The front wall of a mining truck's dump body is made up of strips side by side, and this is the strip next to the middle one. Measure from its lower inboard corner. Neighbouring strips meet it at 0 and at 1360 mm. Below, it stands on a rolled plate 15 mm thick, and the outer faces must be flush. Above, it meets a canopy arched to a 13.8 m radius, 2544 mm up at the inboard edge and 2406 mm at the outboard one.

Upright ribs on the outside stand 120 mm and 1520 mm outboard of the datum, and the next one 1480 mm inboard of it. Blasted ore slides and drops against the inside and presses with up to 15 kPa. Each truck has one on either side, so 300 a year are needed.

Sliding ore decides the material: wear steel of 450 HB, laser cut and left flat, since nothing here needs a curve across the sheet.

Thickness follows from the ribs. Over the widest bay, 1600 mm, 15 kPa bends the plate with 0.015 x 1600² / 12 = 3200 N·mm per mm of width. At 12 mm thick that is 133 MPa, low for this steel, and the rest is there for wear and for rocks that strike between the ribs.

The top edge is cut to the canopy's arc, so the weld gap stays even along the whole seam. The sides and the foot are straight. With the outer faces flush, the 15 mm plate below stands 3 mm proud inside, a small step that the seam can blend.

The plate has no holes and no handed features. Turned over, the same piece serves the other side.

The part in FreeCAD (millimetres):

```python
"""Wall inner plate.

x runs outboard from the truck's middle, and y up the wall from the underside of the body's floor.
The lower inboard corner, from which the brief measures, lies at (680, 1275); z = 0 is the middle of the thickness.
"""

import math
import FreeCAD as App
import Part
from FreeCAD import Vector

ROOT_GAP = 0.1  # between curved faces that are welded

FLOOR_Z, FLOOR_SLOPE = 4750, 12.5
STRIP = 1360
WALL_T = 12
CANOPY_T = 5
STRAP_PITCH = 1220
STRAPS_U = [-2200 + k * STRAP_PITCH for k in range(5)]
CORNER_R, CORNER_LEG = 1275, 450
CORNER_U = STRAPS_U[-1] + CORNER_LEG
WALL_U = CORNER_U + CORNER_R
CANOPY_Z = 7550
CANOPY_R = 13800


def wall_height(u, z):
    """How far up from the body's floor, square to it, a line that stands u forward along the floor reaches the height z above the ground; the floor slopes by FLOOR_SLOPE degrees."""
    return (z - FLOOR_Z + u * math.sin(math.radians(FLOOR_SLOPE))) / math.cos(math.radians(FLOOR_SLOPE))


def under_canopy(y):
    return CANOPY_Z - CANOPY_R + math.sqrt((CANOPY_R - CANOPY_T) ** 2 - y * y) - ROOT_GAP


y0 = STRIP / 2
y1 = 3 * STRIP / 2

top = lambda y: wall_height(WALL_U - WALL_T, under_canopy(y))

inboard = Vector(y0, top(y0), -WALL_T / 2)
outboard = Vector(y1, top(y1), -WALL_T / 2)

# The top edge bulges upwards from its chord
chord = outboard - inboard
rise = CANOPY_R - math.sqrt(CANOPY_R ** 2 - (chord.Length / 2) ** 2)
crown = (inboard + outboard) * 0.5 + Vector(-chord.y, chord.x, 0) * (rise / chord.Length)

sides = Part.makePolygon([
    inboard,
    Vector(y0, CORNER_R, -WALL_T / 2),
    Vector(y1, CORNER_R, -WALL_T / 2),
    outboard,
])
top_edge = Part.Arc(outboard, crown, inboard).toShape()

result = Part.Face(Part.Wire(sides.Edges + [top_edge])).extrude(Vector(0, 0, WALL_T))
Part.show(result)
```
